Design the hand lever that locks two corners of a garden cart's sides. The other two corners take its mirror image.

- Datum: the outer face of a U bracket on the end wall, at the lever's axis. The bracket's walls lie 0 to 3 and 21 to 24 mm inward, with 6.8 mm holes.
- A 2.5 mm thick collar, 6.2 mm bore, is fixed to the lever against the datum face.
- Inward, an M6 lock nut 7 mm high seats at 24.6 mm, over a wave washer.
- The long side's notched plate lies 3 to 6 mm outward. Its notch is 8 mm wide and open at the top, with its floor 4.5 mm below the axis, and the plate reaches 12 mm below the axis.
- That side's post ends 20 mm to one side of the axis.
- Turned up, the lever lets the plate pass; hanging down, it holds it against 75 N.
- A soft grip, 5.6 mm bore and 26 mm long, is pushed over the free end and must stay on.
- Wet use; 60,000 a year.

A single bent rod can be both pivot and catch. A 6 mm S235 rod turns freely in the 6.8 mm holes and takes the M6 thread directly. The shank reaches 34 mm inward, 2.4 mm past the nut, with 12 mm of thread.

The arm's axis lies 15 mm outward. With a 9 mm bend radius the shank stays straight for 6 mm, exactly to the plate's outer face, so the plate sits on straight rod and the bend holds it from outside. Sideways, 75 N acts 4.5 mm from the bracket and gives only 16 MPa. Outward, the plate moves about 4 mm before the notch's floor meets the curve of the bend, 4.5 mm below the axis and 10 mm from the bracket. The slope there adds 85 N upward to the 75 N. Together they bend the shank by 75 x 4.5 + 85 x 10, about 1,190 N·mm, which gives 56 MPa, still far below S235's 235 MPa.

The arm drops 58 mm, then 30 mm more, kinked by 22 degrees towards the post. The grip stays about 4 mm clear of the post's end. The wave washer, pressed nearly flat, drags more than the arm's weight can turn, so the lever stays down, or up, until a hand turns it.

A 7 mm head, 1.5 mm long, is formed on the free end, and the soft grip stretches over it. The rod is threaded, headed and bent, then zinc plated with its collar welded on.

The part in OpenSCAD (millimetres):

```openscad
// Left lever.

$fn = 96;

LEVER_D = 6;
LEVER_BEND = 9;
LEVER_SHANK = 34;
LEVER_OUT = 15;
LEVER_ARM = 58;
LEVER_END = 30;
LEVER_KINK = 22;
BARB_D = 7;
BARB_H = 1.5;

hand = 1;  // 1 kinks towards +x, -1 towards -x

eps = 0.01;
kink_run = LEVER_BEND * tan(LEVER_KINK / 2);  // corner to start of the kink's arc
end = [
    LEVER_END * sin(LEVER_KINK),
    -LEVER_OUT,
    -LEVER_ARM - LEVER_END * cos(LEVER_KINK)
];

module bend(angle) {
    rotate_extrude(angle = angle)
        translate([LEVER_BEND, 0])
            circle(d = LEVER_D);
}

module lever_end() {
    translate(end)
        rotate([0, -LEVER_KINK, 0])
            children();
}

module rod() {
    // shank
    translate([0, LEVER_SHANK, 0])
        rotate([90, 0, 0])
            cylinder(d = LEVER_D, h = LEVER_SHANK + LEVER_OUT - LEVER_BEND + eps);

    translate([0, LEVER_BEND - LEVER_OUT, -LEVER_BEND])
        rotate([90, 0, -90])
            bend(90);

    // arm
    translate([0, -LEVER_OUT, -LEVER_ARM + kink_run - eps])
        cylinder(d = LEVER_D, h = LEVER_ARM - kink_run - LEVER_BEND + 2 * eps);

    translate([LEVER_BEND, -LEVER_OUT, -LEVER_ARM + kink_run])
        rotate([90, 180, 0])
            bend(LEVER_KINK);

    // end, starting just inside the barb
    lever_end()
        translate([0, 0, eps])
            cylinder(d = LEVER_D, h = LEVER_END - kink_run);
}

module barb() {
    lever_end()
        cylinder(d = BARB_D, h = BARB_H);
}

mirror([hand < 0 ? 1 : 0, 0, 0])
    union() {
        rod();
        barb();
    }
```
